Each drive wheel of our delivery robot sits in an aluminium carrier that slides up and down on two vertical rods. Design the bearing between carrier and rod. The carrier has a 20 mm through hole, 73 mm long, with a small chamfer at its top. The rod is ground, chromed and 15.9 mm in diameter. A coil spring, 25 mm inside and 30 mm outside, stands on top of your part and pushes down with about 45 N. At mid-travel a rubber stop ring, 24 mm across, hangs 17 mm above the carrier's top face; the carrier must rise 15 mm before the two meet. At peak traction one bearing takes 400 N sideways and a tilting moment of 35 N m. Travel is slow and short, dust gets in, and nobody will grease it. 800 a year.

Tilting matters more than side load here, so length is what counts. I make the sleeve 72 mm long, nearly the whole hole. The moment then gives an edge pressure of 6 × 35,000/(72² × 16) = 2.5 MPa, and the side load adds 0.35 MPa. A sleeve half as long would see 10 MPa from the moment alone.

Acetal runs dry on chrome at such pressures and turns cleanly from bar. The outside is 20.04 mm, a light press in the hole. The bore is reamed to 16.03 mm, which leaves 0.13 mm on the rod before the press closes it a little.

A flange 31 mm across gives the 30 mm spring its whole seat, and the spring keeps the bush in place without a screw. The flange is 2 mm thick: that leaves 15 of the 17 mm below the stop ring. The bore has a lead-in at the top, and the sleeve's lower end is bevelled to start it in the hole.

The model, in FreeCAD:

```python
"""Guide bush. The spring stands on its flange and keeps it in the carrier."""

import FreeCAD as App
import Part
from FreeCAD import Vector

ROD_D = 16
BUSH_D, BUSH_L, BUSH_FLANGE_D, BUSH_FLANGE_T = 20, 72, 31, 2


def turned(points):
    """A body of revolution about Z through the (radius, z) corners."""
    corners = [Vector(r, 0, z) for r, z in points]
    profile = Part.Face(Part.makePolygon(corners + corners[:1]))
    return profile.revolve(Vector(0, 0, 0), Vector(0, 0, 1), 360)


def flanged_bush(bore, outside, length, flange_d, flange_t):
    """(radius, z): the flange stands on z = 0, and the sleeve hangs below it."""
    b, o = bore / 2, outside / 2
    return [(b, -length), (o - 0.4, -length), (o, 0.8 - length), (o, 0), (flange_d / 2, 0), (flange_d / 2, flange_t), (b + 0.5, flange_t), (b, flange_t - 0.5)]


GUIDE_BUSH = flanged_bush(ROD_D + 0.03, BUSH_D + 0.04, BUSH_L, BUSH_FLANGE_D, BUSH_FLANGE_T)

result = turned(GUIDE_BUSH)
Part.show(result)
```
